A robot's shoulder joints each need a T-shaped body that holds the drive and carries the next link at right angles. Origin: where both axes meet; z is the joint axis, x the link's.

- Drive: goes in from +z. Its gear ring, Ø170 x 30, seats at z = -107 and is held by twelve M6 screws on a 158 mm circle, driven from -z. A 4 mm pin, which stands 5 mm out of the ring's -z face at y = 79, clocks the drive. A Ø174 circuit board sits behind it.
- The gear's turning output, Ø135, passes out at -z. The neighbour it drives is Ø192 and begins at z = -122; a face seal of 177 x 185 mm runs on it.
- Next link: a spigot of Ø169.98 x 18 starting at x = 123, with twenty M6 threads 8 mm inside and a 4 mm clocking pin toward -z. A 16 mm wide rubber band covers the screws. On the socket's end face bears the next link's seal: a face seal of 177 x 185 mm at one joint, an O-ring of 180 x 2 mm at the other.
- A cover closes the +z end on a plane through z = 76, rising 15° toward +x.
- Load: 738 N m. Wet, dusty halls. 3000 a year.

The shape is two crossing tubes, and 3000 a year pay for a gravity die but hardly for a pressure die. I cast it in A356, heat treated to T6. The socket's collar is narrower than the branch behind it, so a sand core forms the hollow.

Barrel and branch have 5.5 mm walls and meet in a 10 mm blend. At 738 N m the plain branch, with a section modulus of 143 cm³, sees about 5 MPa, so castability and stiffness set the wall, not strength.

What must run true is machined. The gear seat is bored to Ø170.04 for 8.5 mm, behind a 14 mm flange with a Ø139 opening; counterbores sink the gear's screws, and a groove 2.5 mm deep holds the face seal. The socket is Ø170 H7, with a keyway for the pin and twenty countersunk holes in an 8 mm wall. Its outside is cut to Ø186, so the band has a seat. Its end face is machined flat and smooth for the next link's seal; the keyway ends at a radius of 87.7 mm, inside the seal's 88.5.

The part in build123d (millimetres):

```python
"""Large housing."""

import math
from collections import namedtuple
from dataclasses import dataclass
from build123d import *

GAP = 1  # between a housing and the link that turns on it
STOCK = 1.5  # left on castings for machining
CLEAR = {2: 2.4, 2.5: 2.9, 3: 3.4, 4: 4.5, 5: 5.5, 6: 6.6, 8: 9.0, 10: 11.0}
CONE_HEAD, CONE_SUNK = 2.24, 0.3  # ISO 10642: diameters across, and how far it lies under the face
SINK = {2.5: 5, 3: 6.2, 4: 8, 5: 9.5, 6: 11, 8: 14.5, 10: 18}  # counterbores


@dataclass(frozen=True)
class Size:
    """One size of joint. Its origin is where barrel and branch meet; z points to the cap, x along the branch."""

    name: str
    r: float  # barrel
    wall: float
    out: float  # origin to the mouth
    branch: float  # origin to the branch's end
    blend: float  # between barrel and branch
    band: tuple  # seam band: width, thickness
    socket_r: float  # takes the spigot of the next piece
    radial: tuple  # screws round a socket: count, thread, length
    pin: float  # clocking pin
    seam: float  # bore of the O-ring between a socket's end and a flare
    mouth: float  # flange that the gear seats on
    seal: tuple  # face seal: inner and outer radius
    rim: tuple  # cap's rim: height on the axis, slant
    crown: tuple  # cap's top: height on the axis, slant, edge radius
    posts: tuple  # standoffs and cap screws: count, first angle, radius, thread, lower and upper length
    gear: tuple  # frame size, outer ring radius and height, flexspline rim, output ring radius
    bolts: tuple  # screws of the gear's fixed side: thread, radius, length
    keep: tuple  # two screws that keep the gear on the motor carrier on the bench: thread, radius, length
    output: tuple  # screws of its output side: thread, radius, length
    cam: tuple  # wave generator's width, half diagonal of a roller, depth of the output's pilot
    motor: tuple  # outside, stack, length over windings, air gap diameter, rotor bore, bare rim, slots
    carrier: tuple  # barrel radius, front plate, shield thickness
    waist: tuple  # lightens the carrier: radius, and the land left at each end
    bearing: tuple  # of the rotor shaft: bore, outside, width
    tail: tuple  # bearing of the cable tube's rear end, in the rotor shaft
    lip: tuple  # grease seal: shaft, outside, width
    tube: tuple  # cable tube: outside, wall, the shaft's bore round it
    brake: tuple  # radius, height, N m
    lead: tuple  # hole for the motor leads: radius on the shield, diameter
    plugs: tuple  # board's sockets: hollow side, branch side and brake from the axis, the motor's as x and y
    data: tuple  # its sockets for the data pair: hollow side from the axis, branch side as x and y
    block: tuple  # heat block under the bridge: x from and to; y of the shelf's tip, the foot's two sides; its two screws
    reader: tuple  # carrier of the read heads: its foot's two radii; angles from its middle to dowels, screws and ends; the screws' length
    bundle: float  # harness through the hollow shaft
    rating: tuple  # the gear's limits for average and peak N m, degrees a second, the motor's lasting N m
    grams: tuple  # outer ring, output ring, rollers, flexspline, wave generator, stack, windings, rotor, brake

    depth = property(lambda s: s.band[0] + 2)  # of a socket
    seat_r = property(lambda s: s.r - s.band[1])  # under the band
    face_z = property(lambda s: -s.out - GAP)  # output face
    gear_z = property(lambda s: -s.out + s.mouth)
    flex_z = property(lambda s: s.gear_z + s.gear[2])
    carrier_z = property(lambda s: s.flex_z + s.gear[3])
    pitch_r = property(lambda s: s.gear[0] * 1.27)
    pilot_r = property(lambda s: round(s.pitch_r + 2.8))
    boss_z = property(lambda s: s.face_z + s.cam[2] - 0.5)  # end of the output flange's pilot
    cam_z = property(lambda s: s.face_z + s.cam[2] + 2)
    flex_r = property(lambda s: s.bolts[1] - s.bolts[0])  # inside of the flexspline's rim
    head = property(lambda s: (s.motor[2] - s.motor[1]) / 2)  # end winding
    stack_z = property(lambda s: s.carrier_z + s.carrier[1] + 1.5 + s.head)
    shield_z = property(lambda s: s.stack_z + s.motor[1] + s.head + 4)
    brake_z = property(lambda s: s.shield_z + s.carrier[2])
    ring_z = property(lambda s: s.brake_z + s.brake[1] + 1)
    board_z = property(lambda s: s.brake_z + s.posts[4])
    post_z = property(lambda s: s.board_z + BOARD_T + s.posts[5])
    board_r = property(lambda s: s.posts[2] + 5)
    race = property(lambda s: ring_thickness(s.bearing))
    shaft_end = property(lambda s: s.ring_z + RING_T)
    slow_z = property(lambda s: s.shaft_end + 1)  # the output's code ring
    tube_z = property(lambda s: (s.face_z - s.depth + 1.5, s.slow_z + RING_T + 0.5))
    tube_bore = property(lambda s: s.tube[0] - 2 * s.tube[1])


LARGE = Size(
    "Large", r=96, wall=5.5, out=121, branch=123, blend=10, band=(16, 3), socket_r=85, radial=(20, 6, 20), pin=4, seam=180,
    mouth=14, seal=(88.5, 92.5), rim=(76, 15), crown=(114, 4, 13), posts=(6, 30, 82, 4, 35, 40),
    gear=(40, 85, 30, 7, 67.5), bolts=(6, 79, 55), keep=(4, 79, 40), output=(8, 61, 25), cam=(16, 6, 4), motor=(115, 50, 63, 87, 72, 2.8, 24),
    carrier=(68, 14, 9), waist=(), bearing=(50, 65, 7), tail=(35, 44, 5), lip=(55, 68, 8), tube=(37, 3, 42), brake=(46, 24, 12), lead=(51, 10),
    plugs=(52, 60, 58, (-10, 50)), data=(30, (70, 18)), block=((1, 27), (31, 47, 76), ((14, 52), (14, 70))), reader=((47, 58), (13, 22, 28), 25),
    bundle=7, rating=(484, 738, 120, 8.2), grams=(1990, 1690, 150, 570, 700, 1390, 330, 690, 780))
GEAR_SCREWS = 12
BOARD_T = 1.6
SEAL_GROOVE = 2.5
PIN_OUT = 1.3  # a clocking pin beyond its spigot
RING_T = 3


def turn(angle):
    return Rot(0, 0, angle)


def polar(r, angle, z=0):
    return (r * math.cos(math.radians(angle)), r * math.sin(math.radians(angle)), z)


FLIP = Rot(180, 0, 0)
UP = (Align.CENTER, Align.CENTER, Align.MIN)


def corners(points):
    """The points of an outline; a third number is a chamfer at that corner."""
    out = []
    for k, p in enumerate(points):
        if len(p) == 2:
            out.append(p)
            continue
        for q in (points[k - 1], points[(k + 1) % len(points)]):
            f = p[2] / math.dist(p[:2], q[:2])
            out.append((p[0] + (q[0] - p[0]) * f, p[1] + (q[1] - p[1]) * f))
    return out


def half_section(points):
    """A sketch of (radius, z) points, to revolve about Z."""
    with BuildSketch(Plane.XZ) as section:
        with BuildLine():
            Polyline(*corners(points), close=True)
        make_face()
    return section.sketch


def ring_section(r0, r1, z0, z1, edge=0):
    return [(r, z, edge) if edge else (r, z) for r, z in ((r0, z0), (r1, z0), (r1, z1), (r0, z1))]


def turned(points):
    with BuildPart() as part:
        revolve(half_section(points), Axis.Z)
    return part.part


Holes = namedtuple("Holes", "places d depth tap thread sink reamed pitch cone through", defaults=(0, 0, None, False, 0, 0, False))


def clearance(places, size, depth, sunk=0):
    return Holes(places, CLEAR[size], depth + 1, sink=(SINK[size], sunk) if sunk else None)


def countersunk(places, size, depth):
    return Holes(places, CLEAR[size], depth + 1, cone=round(CONE_HEAD * size + 2 * CONE_SUNK, 2))


def circle(count, r, z, first=0, under=False):
    return [Pos(polar(r, first + 360 * k / count, z)) * (FLIP if under else Location()) for k in range(count)]


def around(count, r, z, first=0):
    return [turn(first + 360 * k / count) * Pos(r, 0, z) * Rot(0, 90, 0) for k in range(count)]


def drill(*groups):
    """Cuts the holes out of the part that is being built."""
    for h in groups:
        steps = ([(h.sink[0] / 2, -h.sink[1])] if h.sink else []) + ([(h.tap / 2, -h.thread)] if h.tap else []) + [(h.d / 2, -h.depth)]
        points, z = [(0, 0.5)], 0.5
        for r, end in steps:
            points, z = points + [(r, z), (r, end)], end
        if h.cone:
            points[1:2] = [(h.cone / 2 + 0.5, 0.5), (h.d / 2, (h.d - h.cone) / 2)]
        tool = turned(points + [(0, z - 0.3 * h.d)])
        with Locations(*h.places):
            add(tool, mode=Mode.SUBTRACT)


def socket_holes(s, mouth=Location()):
    count, size, _ = s.radial
    places = [mouth * p for p in around(count, s.seat_r, -s.band[0] / 2, 180 / count)]
    return countersunk(places, size, s.seat_r - s.socket_r)


def socket_keyway(s):
    """Width, depth, reach and corner radius of the clocking pin's keyway; it ends inside the land that the face seal runs on."""
    corner = 0.3 * s.pin + 0.4
    return s.pin + 0.1, s.pin * 1.5 + 0.5, corner + PIN_OUT - 0.2, corner


def cut_keyway(s, mouth):
    wide, deep, reach, corner = socket_keyway(s)
    with BuildPart(mode=Mode.PRIVATE) as cutter:
        with BuildSketch():
            RectangleRounded(2 * reach, wide, corner)
        extrude(amount=-deep)
    with Locations(mouth * Pos(s.socket_r, 0, 0)):
        add(cutter.part, mode=Mode.SUBTRACT)


def cut_socket(s, mouth):
    """Bore, band seat, screw holes and keyway behind an end face; the place's +z points out of it."""
    bore = turned([(0, 1), (s.socket_r + 1.5, 1), (s.socket_r, -0.5), (s.socket_r, -s.depth), (0, -s.depth)])
    seat = turned(ring_section(s.seat_r, s.r + 2, -s.band[0], 1))
    with Locations(mouth):
        add([bore, seat], mode=Mode.SUBTRACT)
    cut_keyway(s, mouth)
    drill(socket_holes(s, mouth))


def socket_collar(s):
    """The thick wall that a casting has round a socket."""
    inner, z = s.socket_r - 2.5, -s.depth - 3
    return turned([(inner, 20), (inner, z), (s.r + 3, z - (s.r + 3 - inner) * 0.8), (s.r + 3, 20)])


def branch_place(s):
    return Pos(s.branch, 0, 0) * Rot(0, 90, 0)


def slanted(height, angle):
    """A place on the axis whose plane rises toward the branch."""
    return Pos(0, 0, height) * Rot(0, -angle, 0)


def housing_skin(s, more=0):
    """Barrel and branch, blended; more: what stands on beyond mouth and branch."""
    with BuildPart() as skin:
        with Locations((0, 0, -s.out - more)):
            Cylinder(s.r, s.out + more + 2 * s.r, rotation=(0, 0, 180), align=UP)
        Cylinder(s.r - 1, s.branch + more, rotation=(0, 90, 0), align=UP)
        fillet([e for e in skin.edges() if e.geom_type not in (GeomType.CIRCLE, GeomType.LINE)], s.blend)
    return skin.part


def housing_room(s):
    """The hollow as cast."""
    inner, seat, bore = s.r - s.wall, s.gear[1] - STOCK, s.gear[4] + 2 - STOCK
    floor, top = s.gear_z + STOCK, s.gear_z + 7
    with BuildPart() as room:
        Cylinder(inner - 1, s.branch + 15, rotation=(0, 90, 0), align=UP)
        with Locations(branch_place(s)):
            add(socket_collar(s), mode=Mode.SUBTRACT)
        revolve(half_section([(0, -s.out - 15), (bore, -s.out - 15), (bore, floor), (seat, floor, 1), (seat, top),
                              (inner, top + inner - seat), (inner, 2.2 * s.r), (0, 2.2 * s.r)]), Axis.Z)
    return room.part


def gear_screw_holes(s):
    return clearance(circle(GEAR_SCREWS, s.bolts[1], -s.out, 15, under=True), s.bolts[0], s.mouth, s.bolts[0] + 0.5)


def gear_pin_place(s, z):
    return circle(1, s.keep[1], z, 90, under=True)


def gear_pin_hole(s):
    """Clocks the drive unit, so that its screw holes and its board's posts stand right; it has play, as the gear's seat centres the unit."""
    return Holes(gear_pin_place(s, -s.out), s.pin + 0.3, s.mouth + 1)


GEAR_SEAT_H = 16  # the boring cut's length behind the flange; the seat is 8.5 high, and above it the cast hollow is wider than the cut


def ring_thickness(bearing):
    return round((bearing[1] - bearing[0]) * 0.16, 1)


s = LARGE

bore = s.gear[4] + 2
with BuildPart() as housing:
    add(housing_skin(s))
    split(bisect_by=Plane(slanted(*s.rim)), keep=Keep.BOTTOM)
    add(housing_room(s), mode=Mode.SUBTRACT)
    revolve(half_section([(0, -s.out - 1), (bore, -s.out - 1), (bore, s.gear_z), (s.gear[1] + 0.02, s.gear_z),
                          (s.gear[1] + 0.02, s.gear_z + GEAR_SEAT_H), (0, s.gear_z + GEAR_SEAT_H)]), Axis.Z, mode=Mode.SUBTRACT)
    revolve(half_section(ring_section(*s.seal, -s.out - 1, -s.out + SEAL_GROOVE)), Axis.Z, mode=Mode.SUBTRACT)
    drill(gear_screw_holes(s), gear_pin_hole(s))
    cut_socket(s, branch_place(s))

result = housing.part
```
